Inside a robot arm's link, an intermediate wheel joins two belt stages between a flat motor and the elbow. Please design that wheel, ten a year.

The motor has a 15-tooth HTD 3M pulley, 51.8 mm from the wheel's axis, with a 6 mm belt. The elbow has a 72-tooth 3M pulley, 155.4 mm away on the other side, with a 15 mm belt. Overall reduction is 16:1, and the elbow's peak torque is 6 N m.

Heights are from the boss, 6.9 mm across, that carries the wheel's bearings. The wide belt runs from 0.5 to 15.5 and the narrow one from 17 to 23. The lid is at 31. The wheel turns on a fixed M5 screw driven from above.

The boss belongs to a sliding block. Its two M4 screws, 16 mm either side of the axis, have 7 mm heads that reach up to 3. They are tightened with both belts on.

Two equal steps of 4:1 give 60 teeth for the motor's belt and 18 for the elbow's, and stock belts of 225 and 450 mm fit the centres. At 6 N m the wide belt pulls 6 / 0.0344 = 175 N and the narrow one 52 N.

Both pulleys are one piece of 6061-T6, so no joint has to pass the 1.5 N m between them. The small one is 16 mm high, the large one 8. Grooves are drilled in the solid, the rims milled through them, and the teeth rounded.

The small pulley limits the bearings. Ball bearings of 11 mm outside diameter leave 1.5 mm of metal under its grooves. The bore is 10.99 mm, a light press, and stops at a shoulder 19 mm up. Above it a 9.5 mm hole sinks the M5 head inside the wheel.

Six 8.5 mm holes at radius 16 pass the block's screws and their key through the large pulley.

The model, in FreeCAD:

```python
"""Elbow cluster. The tension block's screws and their key pass through its holes."""

import FreeCAD as App
import Part
from FreeCAD import Vector
from math import acos, cos, degrees, pi, radians, sin

BELTS = {3: (0.38, 1.9, 1.22, 1.2), 5: (0.57, 3.2, 2.1, 1.7)}  # HTD pitch: pitch line over the rim, groove width and depth, belt's back
TIP_R = {3: 0.3, 5: 0.45}
CLUSTER_TEETH = (18, 60)
CLUSTER_FACES = {"elbow": (16, 8), "wrist": (10, 8)}
TENSION_SCREWS = [(0, 16), (0, -16)]
BEARINGS = {"Steering": (45, 68, 12), "Shaft": (12, 24, 6), "Pinion": (12, 28, 8), "Wheel": (15, 35, 15.9), "Joint": (35, 55, 10), "Wrist": (25, 37, 7), "Cluster": (5, 11, 5), "Lift": (6, 15, 5)}
RING_PRESS = 0.01
CAP_HEAD = {2: 3.8, 2.5: 4.5, 3: 5.5, 4: 7, 5: 8.5, 6: 10, 8: 13}


def polar(r, angle, z=0):
    return Vector(r * cos(radians(angle)), r * sin(radians(angle)), z)


def ring(r, count, start=0, z=0):
    return [polar(r, start + 360 * k / count, z) for k in range(count)]


def seat(d, depth, lip, through):
    """A bearing's bore with a lead-in, here 11 N7 for a light press, and the smaller bore of its shoulder."""
    return [
        Part.makeCone((d + 1) / 2, d / 2, 0.5),
        Part.makeCylinder(d / 2, depth - 0.5, Vector(0, 0, 0.5)),
        Part.makeCylinder(lip / 2, through - depth, Vector(0, 0, depth)),
    ]


def rim(teeth, pitch=3):
    """The outside radius of an HTD pulley."""
    return teeth * pitch / (2 * pi) - BELTS[pitch][0]


def toothed(teeth, pitch=3):
    """An HTD pulley's face, the tips of its teeth rounded for the belt's roots."""
    _, width, depth, _ = BELTS[pitch]
    outside = rim(teeth, pitch)
    groove_r = width / 2
    groove_at = outside - depth + groove_r
    tip_r = TIP_R[pitch]
    tip_at = outside - tip_r
    # angle from the middle of a groove to the centre of a tip's rounding
    spread = degrees(acos((groove_at**2 + tip_at**2 - (groove_r + tip_r)**2) / (2 * groove_at * tip_at)))
    step = 360 / teeth

    def rounding(angle, side):
        """The rounding's points on the rim, halfway and on the groove."""
        centre = polar(tip_at, angle + side * spread)
        outward = polar(1, angle + side * spread)
        inward = (polar(groove_at, angle) - centre).normalize()
        halfway = (outward + inward).normalize()
        return [centre + direction * tip_r for direction in (outward, halfway, inward)]

    edges = []
    for k in range(teeth):
        angle = k * step
        a, b, c = rounding(angle, -1)
        f, e, d = rounding(angle, 1)
        following = rounding((k + 1) % teeth * step, -1)[0]
        edges += [
            Part.Arc(a, b, c).toShape(),
            Part.Arc(c, polar(groove_at - groove_r, angle), d).toShape(),
            Part.Arc(d, e, f).toShape(),
            Part.Arc(f, polar(outside, angle + step / 2), following).toShape(),
        ]
    return Part.Face(Part.Wire(edges))


joint = "elbow"
teeth = CLUSTER_TEETH
pitch = 3
faces = CLUSTER_FACES[joint]
bearing = "Cluster"
head = 5
holes_r = TENSION_SCREWS[0][1]

height = sum(faces)
pulley = toothed(teeth[0], pitch).extrude(Vector(0, 0, faces[0]))
upper = toothed(teeth[1]).extrude(Vector(0, 0, faces[1]))
upper.translate(Vector(0, 0, faces[0]))
pulley = pulley.fuse(upper).removeSplitter()

for tool in seat(BEARINGS[bearing][1] - RING_PRESS, height - head, CAP_HEAD[head] + 1, height):
    pulley = pulley.cut(tool)
for place in ring(holes_r, 6, 30, faces[0]):
    pulley = pulley.cut(Part.makeCylinder(8.5 / 2, faces[1], place))

result = pulley
Part.show(result)
```
